Each front knuckle of a patrol robot needs an arm that its tie rod can push. Two per robot, 120 a year.

Datum: the kingpin's axis at axle height; x forward, y outboard, z up. The knuckle is a steel block, 36 square and 75 high. The tie rod's ball joint is 14 wide on an M10 bolt, with its middle at z 45, and works on a line 87 mm behind the kingpin. For correct steering the arm must point at the middle of the rear axle, which is 660 mm back and 283 inboard.

The fork that holds the kingpin doesn't turn. Its web fills x ±25, y -38 to -30, over the full height, and its upper ear starts at z 40, with a 12 mm radius in the corner between them. The arm swings 28 degrees inboard and 20 outboard. The steering motor can push the tie rod with 1,330 N.

Pointing at the rear axle's middle fixes the eye: 87 x 283 / 660 puts it 37 mm inboard. A straight bar from knuckle to eye would lie at 23 degrees, and at 51 when the wheel is on full lock. The web's corner lies at 50 degrees, so the bar would hit it squarely.

So I crank the arm. It leaves the knuckle's rear face straight back, from 7 inboard to 17 outboard, and turns in only beyond x -46. At full lock it then clears the web by almost 8 mm, and the rounded corner under the ear by 3.

It is a flat plate of S235, laser-cut, 8 thick, and welded to the knuckle. Its top at z 38 meets the underside of the ball joint and passes 2 mm below the fork's ear. The arm is about 24 wide or more all along. At the root, straight ahead, 1,330 N over 69 mm make 92 Nm, and a 24 x 8 section bears that at 120 MPa. Outboard lock is worse. The push then comes 24 degrees off square to the arm, and its lever is 69 cos 24 + 42 sin 24 = 80 mm: 106 Nm, or 139 MPa. The ball joint's middle is 11 above the plate's, which adds 23 MPa, and the push along the arm adds 3. That makes 165 MPa, and S235 yields at 235.

The root is bevelled for its weld. Its top stands 0.5 above the block and 2 below the ear, and its outboard edge is 1 from the block's edge, so fillets fit only on the underside and the inboard edge. At 4 thick they would bear the 106 Nm at about 200 MPa, which is all that a weld in S235 may carry, before the ball joint's height adds its share. So the root's upper and lower edges each have a bevel of 3.5 x 45 degrees, with a nose of 1 left between them. The upper bevel is filled and ground flush, and the lower one is filled and covered by a 4 mm fillet. Against the block the upper weld is 3 thick, and the lower one 0.7 x 7.5 = 5.3. That makes 8.3, a little more than the plate, so the weld bears about the same 165 MPa. The right knuckle takes the same plate turned over, and as both faces are bevelled alike, it fits either way.

The eye is 10.2 for the M10 bolt.

The model, in build123d:

```python
"""Steering arm."""

from functools import cache
from build123d import *

AXLE_X = 330
KINGPIN_Y = 283
KNUCKLE = 36
ARM_T = 8
ROOT_BEVEL = 3.5                             # for the weld; on both faces, as the right knuckle takes the plate turned over
RACK_X = 243
STEER_ARM = AXLE_X - RACK_X
STEER_EYE_Y = KINGPIN_Y - round(STEER_ARM * KINGPIN_Y / (2 * AXLE_X))     # Ackermann: in line with the rear axle's middle
DOWN = (Align.CENTER, Align.CENTER, Align.MAX)


def outline(points, radius=0, plane=Plane.XY):
    """A closed polygon as a sketch, with round corners if a radius is given."""
    with BuildSketch(plane) as sketch:
        Polygon(*(points if sum(a[0] * b[1] - a[1] * b[0] for a, b in zip(points, [*points[1:], points[0]])) > 0 else points[::-1]), align=None)
        if radius:
            fillet(sketch.vertices(), radius)
    return sketch.sketch


def bore(places, d, depth):
    """A flat-bottomed hole that goes down from each place."""
    with Locations(*places):
        Cylinder(d / 2, depth, align=DOWN, mode=Mode.SUBTRACT)


ARM_EYE = (-STEER_ARM, STEER_EYE_Y - KINGPIN_Y)


@cache
def make_steering_arm():
    """Cranked to pass the fork. Here z = 0 is the middle of the plate, which sits at z 34 from the brief's datum."""
    x, y = ARM_EYE
    with BuildPart() as p:
        with BuildSketch():
            add(outline([(-KNUCKLE / 2, -7), (-KNUCKLE / 2, 17), (-56, 17), (x - 13, y + 6), (x - 11, y - 13), (x + 9, y - 13), (-46, -7)]))
            fillet([v for v in vertices() if v.X < -KNUCKLE], 9)
        extrude(amount=ARM_T / 2, both=True)
        chamfer(p.edges().filter_by(Axis.Y).group_by(Axis.X)[-1], ROOT_BEVEL)
        bore([Pos(x, y, ARM_T / 2)], 10.2, ARM_T)
    return p.part


result = make_steering_arm()
```
